The servo's type and voltage have to be readable on its broad side.

- The flat of that side is 27 mm long. Heights run from the servo's underside: the removable bottom cover ends at 7.2 mm and must stay free; a joint at 18.6 mm is to be covered by at least 2 mm.
- The case is 13.3 mm thick and slides into a 13.5 mm pocket, so all that is added must stay under 0.2 mm.
- It is rubbed when the servo is fitted, and sees −10 to 50 °C.
- 100,000 a year, put on by hand.

The pocket leaves 0.2 mm, so the marking is a self-adhesive PET film 0.1 mm thick, which takes half of it. PET resists rubbing better than paper.

At 26.8 x 13.4 mm it nearly fills the flat, with 0.1 mm to spare at each end. Placed from 7.7 to 21.1 mm, it clears the bottom cover by 0.5 mm and passes the upper joint by 2.5 mm. Corners of 0.5 mm radius are less easily lifted as the case slides in. A steel-rule die cuts it from the roll in one stroke.

The part in CadQuery (millimetres):

```python
"""Label, drawn flat: y runs up the servo, y = 0 is 14.4 mm above its underside, and the adhesive side is at z = 0."""

import cadquery as cq

LABEL_L = 26.8
LABEL_H = 13.4
LABEL_T = 0.1
LABEL_R = 0.5

result = (
    cq.Workplane("XY")
    .rect(LABEL_L, LABEL_H)
    .extrude(LABEL_T)
    .edges("|Z")
    .fillet(LABEL_R)
)
```
